- **Job:** upright at each corner of an outdoor rover's frame; it also carries a wheel drive below the body.
- **Datum:** its bottom end, 95 mm above the ground.
- **Wheel side:** a 12 mm drive plate lies against it from 0 to 143 mm, with M6 bolts right through at 20 and 90 mm.
- **Rails:** 30 × 30 mm rails butt against the two inner faces, centred at 135 and 390 mm. An M8 button-head screw in each rail's end must grip the post, and be turned by a 5 mm hexagon key from the opposite face.
- **Panels:** M6 screws at 135 and 390 mm on the outer end face, and at 185 mm on the wheel side.
- **Top:** flush with the upper rails, under a foam gasket.
- **Load:** 930 N up, 90 mm outboard of its axis, with 650 N sideways at the ground. A second leg helps; don't count on it.
- **Place:** mud, rain.
- **Number:** 240 a year.

The post has to take screws on all four faces and a bending load at the lower rail. A sawn length of 30 × 30 slotted 6063-T6 profile does both: rail screw heads and panel nuts sit in its slots, so it needs no threads.

The top must be flush with the upper rail, so the length is 390 + 15 = 405 mm. At the lower rail the moment is 930 × 0.09 + 650 × 0.23 = 233 N m. With a section modulus of about 1.9 cm³ that gives 120 MPa, below the alloy's yield near 170 MPa.

Six 6.6 mm cross holes are drilled in a jig. Two pass the drive bolts; four let the hexagon key through and set where each rail sits. All lie on the slots' centre lines, so they remove metal only near the middle of the section, where bending stress is low. The profile is anodised against mud and rain.

CAD program (CadQuery, mm):

```python
"""Corner post."""

import cadquery as cq

CLEAR = {3: 3.4, 4: 4.5, 5: 5.5, 6: 6.6, 8: 9}  # ISO 273 medium
BAR, BAR_R, CORE_D = 30, 2, 6.8
SLOT_W, SLOT_LIP, SLOT_ROOM, SLOT_KNEE, SLOT_DEPTH = 8.2, 2.2, 16.5, 5.3, 9
VOID_D, VOID_AT = 4.2, 11.6  # corner voids
KEY_HOLE = CLEAR[6]  # the hexagon key, passed through its jig-drilled hole, sets the place of each joint
FOOT_Z, LOW_Z, TOP_Z = 95, 230, 485
FRAME_TOP = TOP_Z + BAR / 2
POST_L = FRAME_TOP - FOOT_Z
PLATE_BOLT_Z = (115, 185)


def slot_corners(face):
    """A slot that opens toward +x in the face at that x."""
    flank = [(face, SLOT_W / 2), (face - SLOT_LIP, SLOT_W / 2), (face - SLOT_LIP, SLOT_ROOM / 2), (face - SLOT_KNEE, SLOT_ROOM / 2), (face - SLOT_DEPTH, SLOT_ROOM / 2 - SLOT_DEPTH + SLOT_KNEE)]
    return flank + [(x, -y) for x, y in reversed(flank)]


def bar(length):
    body = cq.Workplane("XY").box(BAR, BAR, length, centered=(True, True, False)).edges("|Z").fillet(BAR_R)
    slot = cq.Workplane("XY").polyline(slot_corners(BAR / 2)).close().extrude(length)
    for angle in (0, 90, 180, 270):
        body = body.cut(slot.rotate((0, 0, 0), (0, 0, 1), angle))
    core = cq.Workplane("XY").circle(CORE_D / 2).extrude(length)
    voids = cq.Workplane("XY").rarray(2 * VOID_AT, 2 * VOID_AT, 2, 2).circle(VOID_D / 2).extrude(length)
    return body.cut(core).cut(voids)


def key_holes(plane, heights):
    return cq.Workplane(plane).pushPoints([(0, z) for z in heights]).circle(KEY_HOLE / 2).extrude(BAR, both=True)


along_x = [z - FOOT_Z for z in (*PLATE_BOLT_Z, LOW_Z, TOP_Z)]
along_y = [z - FOOT_Z for z in (LOW_Z, TOP_Z)]

result = bar(POST_L).cut(key_holes("YZ", along_x)).cut(key_holes("XZ", along_y))
```
